Two headed axles carry the pivots of an air-driven arm. Each needs a retainer that stops it from turning and from working out, and that comes off with a hex key.

Measure from the axle's axis. The axle is Ø15.9 and has a slot across one side, 4.2 mm wide along the axle, with its flat 4.9 mm from the axis. The surface beside it has two M5 threads, 12 mm from the axis and 11 mm to either side of the slot's middle. The slot begins 0.6 mm below that surface. You may cover 42 mm of width there, and reach 24 mm from the axis.

The turning pivot drags the axle round with up to 2.3 N m; the thrust along it is small. The place is dusty and damp, and a hammering tool shakes the arm. We need two a year.

A flat plate in the axle's slot does both jobs: its edge meets the flat and stops rotation, and its faces stop the axle from sliding out.

I make it 3 mm thick, which leaves 1.2 mm of play in the 4.2 mm slot for welded parts that are not exactly in place. The edge stands 5 mm from the axis, 0.1 mm clear of the flat, and reaches almost 3 mm into the axle. The flat is 12.5 mm across, so 2.3 N m presses on the plate with about 370 N at one end. Even on a single M5 screw that is only 25 MPa in the hole.

The outline is 36 × 14 mm with 2 mm corners, which leaves more than 4 mm of steel round each 5.5 mm hole. Laser-cut S235 is enough, and zinc plating keeps damp off a part that gets taken off and handled.

The model, in build123d:

```python
"""Keeper."""

from build123d import *

CLEAR = {4: 4.5, 5: 5.5, 6: 6.6, 8: 9, 10: 11}
KEEPER, KEEPER_T, KEEPER_EDGE, KEEPER_SCREWS = (36, 14), 3, 5, 22  # after DIN 15058
KEEPER_THREAD = 5
KEEPER_HOLES = [(side * KEEPER_SCREWS / 2, KEEPER_EDGE + KEEPER[1] / 2) for side in (1, -1)]  # from an axle's middle


def holes(places, d):
    with Locations(*places):
        Circle(d / 2, mode=Mode.SUBTRACT)


def keeper_outline():
    with BuildSketch() as outline:
        with Locations((0, KEEPER_EDGE + KEEPER[1] / 2)):
            RectangleRounded(*KEEPER, 2)
        holes(KEEPER_HOLES, CLEAR[KEEPER_THREAD])
    return outline.sketch


outline = keeper_outline()
thickness = KEEPER_T

with BuildPart() as piece:
    extrude(outline, thickness, dir=(0, 0, 1))

result = piece.part
```
